Each rotor of a spraying drone stands at the end of an arm, 1,000 mm from the craft's centre, and its leads run out inside that arm. Distances below are from the centre, along the arm.

- Thrust of 456 N upward at 1,000 mm, repeated for the craft's whole life; keep bending stress under 80 MPa.
- Held by four clamps, each 20 mm wide, at 150, 310, 952 and 1,048 mm. They will be bored to suit.
- Room at the clamps: plates 46 mm above and below the axis, and vertical M6 clamp screws 48 mm to either side.
- Vertical M6 bolts at 150 and 1,048 mm fix its angle and position.
- Up to three 5 mm leads leave on each side at 1,000 mm, through grommets for 22 mm holes.
- Pesticide, dust and fuel outdoors.
- 300 a year, as light as practical.

Bending peaks at the outer root clamp: 456 N x 690 mm = 315 N m. For little mass I want the largest diameter that the room allows. An 80 mm tube leaves 6 mm of clamp above it and nearly 5 mm beside the screw holes. With a 1.5 mm wall its section modulus is 7,126 mm³, so the stress is 44 MPa. At 60 mm and the same wall it would be 80 MPa, with nothing in hand.

Drawn 6061-T6 tube is sawn to 935 mm, from 135 to 1,070 mm, and weighs about 0.93 kg. It is drilled from both sides in a jig and anodised.

The bolt holes are 6.2 mm, a close fit, because these bolts locate the arm. The inner one lies at the root clamp where bending has died away. The 22 mm cable holes go through the sides, on the neutral axis for thrust.

CAD program (build123d, mm):

```python
"""Arm. Along x, measured from the centre of the frame."""

from build123d import *

ROTOR_RADIUS = 1000
ARM_D = 80
ARM_WALL = 1.5
ARM_ROOT, ARM_END = 135, 1070
ROOT_CLAMPS = (150, 310)
CLAMP_BOLT = 48
TIP_CLAMPS = (ROTOR_RADIUS - CLAMP_BOLT, ROTOR_RADIUS + CLAMP_BOLT)
ARM_PORT, CROSS_HOLE = 22, 6.2  # cable holes between the tip clamps, and the close holes of the cross bolts


def rod(d, start, end, mode=Mode.ADD):
    """A round bar, or a hole, between two points of the part in hand."""
    way = Vector(end) - Vector(start)
    add(Solid.make_cylinder(d / 2, way.length, Plane(start, z_dir=way)), mode=mode)


def bore(d, start, end):
    rod(d, start, end, Mode.SUBTRACT)


with BuildPart() as arm:
    with BuildSketch(Plane.YZ.offset(ARM_ROOT)):
        Circle(ARM_D / 2)
        Circle(ARM_D / 2 - ARM_WALL, mode=Mode.SUBTRACT)
    extrude(amount=ARM_END - ARM_ROOT)
    for x in (ROOT_CLAMPS[0], TIP_CLAMPS[1]):
        bore(CROSS_HOLE, (x, 0, -ARM_D), (x, 0, ARM_D))
    bore(ARM_PORT, (ROTOR_RADIUS, -ARM_D, 0), (ROTOR_RADIUS, ARM_D, 0))

result = arm.part
```
